Two of these plates, held 20 mm apart, form the head of a lifter's column and lead its rope out over the load; 800 a year. The datum is the column's front top corner, with x rearward and z up. The column is a tube, 63.5 mm deep fore and aft, with a clear inside of 57.1 × 31.7 mm; the head must plug into it and lift out. Two pulleys of 63.5 mm diameter turn on 12.6 mm pins at (45.5, 35) and (−148.6, 139). The 4.8 mm rope comes down in front at x = −175 with 1.6 kN and must not jump off the front pulley. Two 5 mm thick ties with tabs 19 mm long join the plates, at (−58, 88) along the arm and at (32, −63.5) upright.

Two plates with pulleys between them make a fork, and flat laser-cut S355 suits it. At 5 mm thick the pair measures 30 mm over its faces and slides into the 31.7 mm tube.

A stem 55.4 mm wide reaches 127 mm down the tube and holds the head against tipping; shoulders rest on the tube's rim. From there an arm rises forward at 39° to the front pulley. It is 63.5 mm deep. At its root the rope's 1.6 kN has a lever of about 195 mm, and the two plates share at most 312 Nm, at some 46 MPa.

The pin holes are 13.5 mm. Near the tip a 7 mm hole takes a 1/4 inch keeper bolt that passes 2.4 mm from the pulley's rim, half a rope's thickness, so the rope stays in. Slots with 0.3 mm of play take the ties' tabs for welding.

The part in CadQuery (millimetres):

```python
"""Head plate, drawn flat: x runs rearward, y up and z through its thickness."""

from math import cos, radians, sin, tan
import cadquery as cq

THIN = 5
TAB_PLAY = 0.3
HOLE_1_4 = 7
HOLE_1_2 = 13.5
COLUMN_D = 63.5
STEM_W = 55.4
HEAD_STEM = 127
SLOPE, HEAD_L, HEAD_CROWN, HEAD_PIN = 39, 218, 57, (45.5, 35)
HEAD_TIP = (203, 14.5)
HEAD_KEEPER = (208, 51.5)
HEAD_TIE = (101, 32)
TIE_TAB = 19


def polar(origin, length, angle, across=0):
    """The point that lies a length along a direction, and so far to its left."""
    c, s = cos(radians(angle)), sin(radians(angle))
    return origin[0] + length * c - across * s, origin[1] + length * s + across * c


def on_head(along, across):
    return polar((0, 0), along, 180 - SLOPE, -across)


def rounded(*corners):
    """A polygonal plate; a third number at a corner is its radius."""
    shape = cq.Workplane("XY").polyline([c[:2] for c in corners]).close().extrude(THIN)
    for x, y, r in (c for c in corners if len(c) == 3):
        corner = cq.selectors.NearestToPointSelector((x, y, THIN / 2))
        shape = shape.edges("|Z").edges(corner).fillet(r)
    return shape


HEAD_TIES = [(on_head(*HEAD_TIE), -SLOPE), ((COLUMN_D / 2, -HEAD_STEM / 2), 90)]

left, right = (COLUMN_D - STEM_W) / 2, (COLUMN_D + STEM_W) / 2
nose = on_head(HEAD_L, COLUMN_D)
neck = nose[0] + (nose[1] - HEAD_CROWN) / tan(radians(SLOPE))
plate = (
    rounded((0, 0), (left, 0), (left, -HEAD_STEM, 3), (right, -HEAD_STEM, 3), (right, 0), (COLUMN_D, 0),
            (COLUMN_D, HEAD_CROWN, 20), (neck, HEAD_CROWN, 10), (*nose, 10), (*on_head(HEAD_L, 0), 10))
    .faces(">Z").workplane(origin=(0, 0, THIN))
    .pushPoints([HEAD_PIN, on_head(*HEAD_TIP)]).hole(HOLE_1_2)
    .pushPoints([on_head(*HEAD_KEEPER)]).hole(HOLE_1_4)
)
for (x, y), angle in HEAD_TIES:
    slot = (
        cq.Workplane("XY")
        .box(TIE_TAB + TAB_PLAY, THIN + TAB_PLAY, THIN, centered=(True, True, False))
        .rotate((0, 0, 0), (0, 0, 1), angle)
        .translate((x, y, 0))
    )
    plate = plate.cut(slot)

result = plate
```
